This part holds one wheel drive on the side of a robot's frame. All positions are from the wheel axle.

The frame offers two horizontal aluminium rails, each 25 mm high, with their outer faces in one plane. Their centrelines lie 57.5 mm below and 146.5 mm above the axle. The drive's housing slides in from outside. Its body is 84 mm across and must pass through. Its flange, 118 mm across, seats on the outer face, with four M8 screws on a 101 mm circle at 45 degrees. The screws reach 8 mm beyond the flange.

In a shock the tyre lifts with 870 N, 81 mm outboard of the part's middle plane. Drive torque peaks at 50 N m. Wet litter and ammonia reach it. Quantity: 100 a year.

A flat plate between the rails is enough: laser cut from 8 mm 5052-H32 and welded to both. The thickness gives the M8 screws a thread one diameter deep, so there are no nuts behind. The four holes are drilled and tapped after cutting.

The shock makes 870 × 0.081 = 70 N m, which the rails take as 345 N each over their 204 mm spacing. Outside the flange, which stiffens the plate, the weakest section crosses the 50 mm opening above the housing. There 67 mm of plate carries 18 N m, or 25 MPa.

The bore is 84.4 mm, so the housing slides in and is centred. The plate is 150 mm wide round the flange and tapers to 90 mm at the top. It ends 6 mm above the lower rail's bottom edge and 10 mm below the upper rail's top edge, which leaves ledges for fillet welds.

CAD program (CadQuery, mm):

```python
"""Drive plate. The origin is on the axle: x runs along the rails, y is up, and z = 0 lies on the rails' outer faces."""

import cadquery as cq

SKIN = 3
DECK_Z = 292
PLATE = 8
FRAME_Z = (60, DECK_Z - SKIN)
TYRE_D = 260
AXLE_Z = TYRE_D / 2
HOUSING_D = 84
FLANGE_CIRCLE = 101

low, top = FRAME_Z[0] + 6 - AXLE_Z, FRAME_Z[1] - 10 - AXLE_Z
plate = (
    cq.Workplane("XY")
    .polyline([(-75, low), (75, low), (75, 30), (45, top), (-45, top), (-75, 30)])
    .close()
    .extrude(PLATE)
)
plate = plate.edges("|Z").filter(lambda e: abs(e.Center().y - 30) < 0.1).fillet(30)
plate = plate.edges("|Z and (<Y or >Y)").fillet(6)
plate = (
    plate.faces(">Z")
    .workplane(origin=(0, 0, PLATE))
    .hole(HOUSING_D + 0.4)
    .polarArray(FLANGE_CIRCLE / 2, 45, 360, 4)
    .hole(8)
    .pushPoints([(0, 95)])
    .hole(50)
)

result = plate
```
